Up to 1,050 m³/h of air must be led smoothly into the eye of a centrifugal fan wheel without much of it leaking back round the rim. Measured from the wall behind the fan, the wheel's eye, 172 mm across, ends at 115 mm, four posts with M4 threads on a 200 mm square end at 131 mm, and the cover's inner face is at 136.2 mm; a foam ring of 200 mm inside and 224 mm outside diameter, 6 mm thick when free, seals between this part and the cover. A space 240 mm square is free round the axis, one of the two fans in each unit stands in damp outdoor air, and 4,000 pieces are needed a year.

The throat is 164 mm inside and 166 mm outside, which leaves 3 mm all round in the wheel's eye. At 25 mm overall depth it reaches 8 mm into the eye, so air that leaks back has to turn through that gap.

Air passes the throat at 0.292 / 0.0211 = 14 m/s, a velocity pressure of about 110 Pa. A sharp edge would lose roughly half of that, so the mouth is rounded to 16 mm on the air side. The flat begins at 196 mm diameter and gives the foam ring a full seat on the 228 mm square plate. Four 4.5 mm holes match the posts.

A brake can't form this shape, and 4,000 a year pay for a press tool. Flanging a ready-cut hole would stretch its raw edge from about 64.7 to 82.5 mm radius, or 28%, where DX51D guarantees 22%. So a shallow cup is drawn from 1 mm galvanised sheet, and its floor is trimmed out afterwards.

The model, in CadQuery:

```python
"""Inlet ring. A square plate with the bell mouth drawn into it.

z = 0 is the face that lies on the posts, 131 mm from the wall behind the fan; z runs toward the cover.
"""

import cadquery as cq

M4_CLEAR = 4.5
FAN_PLATE = 228
POST_PITCH = 200
RING_T, RING_THROAT, RING_BELL, RING_DEPTH, RING_CORNER = 1, 164, 15, 25, 6
POST_SPOTS = [(i * POST_PITCH / 2, j * POST_PITCH / 2) for i in (-1, 1) for j in (-1, 1)]

throat = RING_THROAT / 2
bell = RING_BELL + RING_T  # radius on the air side

ring = (
    cq.Workplane("XZ")
    .moveTo(FAN_PLATE, 0)
    .lineTo(throat + bell, 0)
    .tangentArcPoint((-RING_BELL, -RING_BELL))
    .lineTo(throat + RING_T, RING_T - RING_DEPTH)
    .lineTo(throat, RING_T - RING_DEPTH)
    .lineTo(throat, -RING_BELL)
    .tangentArcPoint((bell, bell))
    .lineTo(FAN_PLATE, RING_T)
    .close()
    .revolve(360, (0, 0), (0, 1))
)

outline = (
    cq.Workplane("XY")
    .rect(FAN_PLATE, FAN_PLATE)
    .extrude(RING_DEPTH, both=True)
    .edges("|Z")
    .fillet(RING_CORNER)
)

holes = cq.Workplane("XY").pushPoints(POST_SPOTS).circle(M4_CLEAR / 2).extrude(RING_T)

result = ring.intersect(outline).cut(holes)
```
